When a plasma torch touches the sheet, the sheet must lift it, so the piece that carries the torch rides on two small vertical guides and should weigh under 0.4 kg. With x from the torch's axis and z from the underside of the torch bracket, that bracket meets the piece's front with three M5 threads at x = −22, 0 and 22, z = 6; two 9 mm wide guide rails lie on its back at x = ±52 with M4 threads at z = 48.5 and 88.5; a stop lug sits behind it on M4 screws at x = −52, z = 114 and 128; and cable clips screw to its front at x = −34, z = 111 and x = 20, z = 131. A knock can put up to 7.1 N m into the bracket before the torch breaks away, in spatter and dust, and we make 60 a year.

Weight settles the material. At 6 mm thick this outline weighs 0.32 kg in 6061 aluminium and would weigh over 0.9 kg in steel, all of it pressing on thin sheet at every touch.

The plate is 124 mm wide, enough to back both rails fully, and narrows toward the bracket at the bottom and again at the top. The weakest section is the row of three bracket holes, where about 70 mm of metal remains: 7,100 N mm / 421 mm³ = 17 MPa. So 6 mm is there for other reasons: it keeps the rails in one plane and gives the M4 threads for clips and lug enough depth without nuts.

Bracket and rail screws pass through plain 5.5 and 4.5 mm holes. The flat blank is laser cut, drilled and tapped in a jig, tumbled and powder coated, with nothing to bend or mill. Before coating, the four M4 threads are plugged and the two rail seats on the back masked, since powder would clog the threads and lie unevenly under the rails.

CAD program (build123d, mm):

```python
"""Torch plate."""

from collections import namedtuple
from build123d import *

RIGHT = (1, 0, 0)
BACK = (0, 1, 0)
UP = (0, 0, 1)
BOTH = (-1, 1)
COARSE, REAM_STOCK = {3: 0.5, 4: 0.7, 5: 0.8, 6: 1, 8: 1.25}, 0.2
Holes = namedtuple("Holes", "d places way depth blind pitch pilot", defaults=(False, 0, 0))


def tapped(d, places, way, depth, blind=False, pitch=None):
    return Holes(d, places, way, depth, blind, pitch or COARSE[d])


def row(count, pitch, middle=0):
    return [middle + (k - (count - 1) / 2) * pitch for k in range(count)]


def mirrored(half):
    return [*half, *((-u, v) for u, v in reversed(half))]


PLATE_T = 6
LIFTER_Z = 1044
SADDLE_Z = 235
SADDLE_H = 60
FLOAT_X = 52
FLOAT_RAIL_Z = 30.5
FLOAT_RAIL_HOLES = row(3, 20)
FLOAT_LUG_SCREWS = (16, 30)
COLLAR_Z = 1211
BASE_T = 12
TORCH_PLATE = mirrored([(36, -5), (62, 34), (62, 106), (59, 112), (62, 138), (25, 175)])
SADDLE_UNDER = LIFTER_Z + SADDLE_Z - SADDLE_H / 2 - COLLAR_Z
FLOAT_RAIL_SCREWS = [(s * FLOAT_X, SADDLE_UNDER + FLOAT_RAIL_Z + z) for s in BOTH for z in FLOAT_RAIL_HOLES[::2]]
TANG_SCREWS = [(x, BASE_T / 2) for x in row(3, 22)]
WIRE_CLIPS = [(-34, 111), (20, 131)]
TORCH_PLATE_HOLES = [Holes(5.5, [(x, 0, z) for x, z in TANG_SCREWS], BACK, PLATE_T), Holes(4.5, [(x, 0, z) for x, z in FLOAT_RAIL_SCREWS], BACK, PLATE_T),
                     tapped(4, [(x, 0, z) for x, z in WIRE_CLIPS] + [(-FLOAT_X, 0, SADDLE_UNDER + SADDLE_H + z) for z in FLOAT_LUG_SCREWS], BACK, PLATE_T)]
SUB = Mode.SUBTRACT
STANDING = (Align.CENTER, Align.CENTER, Align.MIN)
ALONG = {"x": RIGHT, "y": BACK, "z": UP}


def across(axis, at):
    """The sketch plane across an axis: (y, z) across x, (x, z) across y, (x, y) across z."""
    return {"x": Plane.YZ.offset(at), "y": Plane.XZ.offset(-at), "z": Plane.XY.offset(at)}[axis]


def prism(axis, outline, start, end, mode=Mode.ADD, radius=0):
    with BuildSketch(across(axis, start)) as sketch:
        Polygon(*outline, align=None)
        if radius:
            fillet(sketch.vertices(), radius)
    extrude(sketch.sketch, end - start, dir=ALONG[axis], mode=mode)


def drill(*tables):
    """Plain and tapped holes; a blind tapped hole is drilled three pitches deeper, a blind reamed one by its pilot."""
    for holes in tables:
        with Locations(*[Plane(p, z_dir=holes.way) for p in holes.places]):
            Cylinder(holes.d / 2, holes.depth, align=STANDING, mode=SUB)
            if holes.pitch and holes.blind:
                Cylinder((holes.d - holes.pitch) / 2, holes.depth + 3 * holes.pitch, align=STANDING, mode=SUB)
            if holes.pilot:
                pilot_d = holes.d - REAM_STOCK
                Cylinder(pilot_d / 2, holes.depth + holes.pilot, align=STANDING, mode=SUB)
                with Locations((0, 0, holes.depth + holes.pilot)):
                    Cone(pilot_d / 2, 0, 0.3 * pilot_d, align=STANDING, mode=SUB)


with BuildPart() as plate:
    prism("y", TORCH_PLATE, 0, PLATE_T, radius=3)
    drill(*TORCH_PLATE_HOLES)

result = plate.part
```
